Shaft for a 4 kW motor. Datum: mounting face, z outward.

- Output: 28 h6 from z 8 to 63; key 8 x 7 x 50 centred at 35.5, 4 deep; M8 centre thread.
- Seal lip: 30 bore, z -1.5 to 5.5.
- Front bearing: 30 bore, z -4 to -23, locates the shaft; circlip 30 x 1.5 ahead.
- Rotor core: 34 bore, z -44 to -154, pressed on, with a 5.8 wide tab inward to radius 16.1; a 4 mm balance plate at each end.
- Brake hub: 25 bore, z -181 to -201; key 8 x 7 x 18; circlip 25 x 1.2 behind.
- Rear bearing: 20 bore, z -205 to -219.
- Encoder: 1:10 taper, 8 mm small end at z -237, 11 long; M4 centre screw.
- Loads: 37.8 N m; 1176 N across at z 31.5; 392 N along; 6000 rpm.
- 12,000 a year.

Bearings and fits set nearly every diameter, so the work is in their order. From a 37 mm collar the shaft steps down rearward: 34, 32, 25, 20 and 14 mm, then the taper. Core, brake hub and rear bearing each slide freely to their own seat. The collar stops the front bearing on one side and the first balance plate on the other.

C45 bar is turned, hardened under the seal, then ground on its seats. Leaving notch effects aside, the highest stress is at the inner end of the output keyway. Counted on the 24 mm left there, bending is 18 MPa and torsion 14, about 30 MPa together, which C45 carries easily.

The core's seat is 34.04 mm for a press fit, and the bearing journals are 0.01 mm over size. A groove 6 mm wide takes the core's tabs and runs out behind the core, so that it can be pressed on from the rear. Both ends have 60° centres for grinding, with the M8 and M4 threads inside them.

CAD program (CadQuery, mm):

```python
"""Shaft."""

import math
import cadquery as cq

FLANGE_T = 10
PILOT_H = 6
LEAD_IN = 0.5
GRIP = 0.04  # added to a pressed shaft
PITCH = {3: 0.5, 4: 0.7, 5: 0.8, 6: 1, 8: 1.25}
DRILL_POINT = 140
HOUSING_L = 176
SEAM = -FLANGE_T - HOUSING_L
REAR_HUB_END = -18
FRONT_BEARING = (30, 72, 19)
REAR_BEARING = (20, 47, 14)
FRONT_BEARING_Z = -4  # its front face
REAR_BEARING_Z = SEAM + REAR_HUB_END - 1
FRONT_CLIP = dict(groove=28.6, slot=1.6)  # DIN 471 30 x 1.5
HUB_CLIP = dict(groove=23.9, slot=1.3)  # DIN 471 25 x 1.2
FRONT_BEARING_BACK = FRONT_BEARING_Z - FRONT_BEARING[2]
SHEET, SHEETS = 0.5, 220
STACK_L = SHEET * SHEETS
STACK_FRONT = -44
STACK_BACK = STACK_FRONT - STACK_L
CORE_BORE = 34
TAB_W = 5.8
TAB_PLAY = 0.2
TAB_FLOOR = 15.8
PLATE_T = 4
SHAFT_D, SHAFT_OUT, SHOULDER_Z = 28, 63, PILOT_H + 2
KEY_W = 8
KEY_H = 7
KEY_L = 50
KEYWAY_DEPTH = 4
KEY_AT = (SHOULDER_Z + SHAFT_OUT) / 2
END_THREAD, END_THREAD_DEPTH = 8, 20
COLLAR_D, WAIST_D, HUB_SEAT_D, NECK_D = 37, 32, 25, 14
HUB_FRONT, HUB_L, HUB_KEY_L = -181, 20, 18  # the brake hub's front face, its length and its key's length
TAPER_D, TAPER_FROM, TAPER_TO, TAPER = 8, -226, -237, 0.1  # small end; 1 in 10
STUB_THREAD, STUB_THREAD_DEPTH = 4, 10
JOURNAL_GRIP = 0.01


def lean(depth, angle):
    """What a wall of that draft gains or loses over a depth."""
    return depth * math.tan(math.radians(angle))


def facing_up(y, z=0):
    """A level workplane above the axis; its own y runs rearward."""
    return cq.Workplane(cq.Plane(origin=(0, y, z), xDir=(1, 0, 0), normal=(0, 1, 0)))


def turned(*points):
    """A closed (radius, z) outline revolved about the Z axis."""
    return cq.Workplane("XZ").polyline(points).close().revolve(360, (0, 0, 0), (0, 1, 0))


def drill_depth(size, thread_depth):
    return thread_depth + 1.6 * PITCH[size]


def tapped(size, depth):
    """The room of a blind tapped hole, downward from z = 0."""
    core, deep = (size - PITCH[size]) / 2, drill_depth(size, depth)
    return turned((0, 0), (size / 2, 0), (size / 2, -depth), (core, -depth), (core, -deep), (0, -deep - lean(core, 90 - DRILL_POINT / 2)))


def ring(bore, outside, width):
    return cq.Workplane("XY").circle(outside / 2).circle(bore / 2).extrude(width)


def shaft_outline():
    """(radius, z) from the drive end to the encoder's taper."""
    end, front = (SHAFT_D - 0.01) / 2, (FRONT_BEARING[0] + JOURNAL_GRIP) / 2
    core, hub, rear = (CORE_BORE + GRIP) / 2, (HUB_SEAT_D - 0.02) / 2, (REAR_BEARING[0] + JOURNAL_GRIP) / 2
    collar_back, core_end = STACK_FRONT + PLATE_T, STACK_BACK - PLATE_T - 2
    journal_end = REAR_BEARING_Z - REAR_BEARING[2] - 1
    c = LEAD_IN
    return [(end - 1, SHAFT_OUT), (end, SHAFT_OUT - 1), (end, SHOULDER_Z), (front - 0.2, SHOULDER_Z), (front, SHOULDER_Z - 0.6), (front, FRONT_BEARING_BACK),
            (COLLAR_D / 2 - c, FRONT_BEARING_BACK), (COLLAR_D / 2, FRONT_BEARING_BACK - c), (COLLAR_D / 2, collar_back),
            (core, collar_back), (core, core_end + 1), (WAIST_D / 2, core_end - 1), (WAIST_D / 2, HUB_FRONT), (hub, HUB_FRONT),
            (hub, REAR_BEARING_Z + c), (hub - c, REAR_BEARING_Z), (rear, REAR_BEARING_Z), (rear, journal_end + c), (rear - c, journal_end),
            (NECK_D / 2, journal_end), (NECK_D / 2, TAPER_FROM + c), (NECK_D / 2 - c, TAPER_FROM),
            ((TAPER_D + TAPER * (TAPER_FROM - TAPER_TO)) / 2, TAPER_FROM), (TAPER_D / 2, TAPER_TO)]


SHAFT_GROOVES = [(FRONT_CLIP, FRONT_BEARING_Z), (HUB_CLIP, HUB_FRONT - HUB_L - HUB_CLIP["slot"])]  # each with its rear wall
TAB_GROOVE = (STACK_FRONT, STACK_BACK - PLATE_T - 4)  # centres of its ends
CENTRES = [(SHAFT_OUT, END_THREAD, END_THREAD_DEPTH, 11), (TAPER_TO, STUB_THREAD, STUB_THREAD_DEPTH, 4.8)]  # end, thread, depth, mouth of the 60 degree centre

shaft = turned((0, SHAFT_OUT), *shaft_outline(), (0, TAPER_TO))

for clip, z in SHAFT_GROOVES:
    shaft = shaft.cut(ring(clip["groove"], COLLAR_D, clip["slot"]).translate((0, 0, z)))

for z, size, depth, mouth in CENTRES:
    cone_h = lean(mouth / 2 - 1, 60)
    cone = turned((0, 0), (mouth / 2, 0), (1, -cone_h), (0, -cone_h))
    for tool in (tapped(size, depth), cone):
        if z < 0:
            tool = tool.rotate((0, 0, 0), (1, 0, 0), 180)
        shaft = shaft.cut(tool.translate((0, 0, z)))

keyway = facing_up(SHAFT_D / 2 - KEYWAY_DEPTH, KEY_AT).slot2D(KEY_L, KEY_W, 90).extrude(KEY_H)
hub_keyway = facing_up(HUB_SEAT_D / 2 - KEYWAY_DEPTH, HUB_FRONT - HUB_L / 2).slot2D(HUB_KEY_L, KEY_W, 90).extrude(KEY_H)
tab_w = TAB_W + TAB_PLAY
tab_groove = facing_up(TAB_FLOOR, sum(TAB_GROOVE) / 2).slot2D(TAB_GROOVE[0] - TAB_GROOVE[1] + tab_w, tab_w, 90).extrude(KEY_H)

result = shaft.cut(keyway).cut(hub_keyway).cut(tab_groove)
```
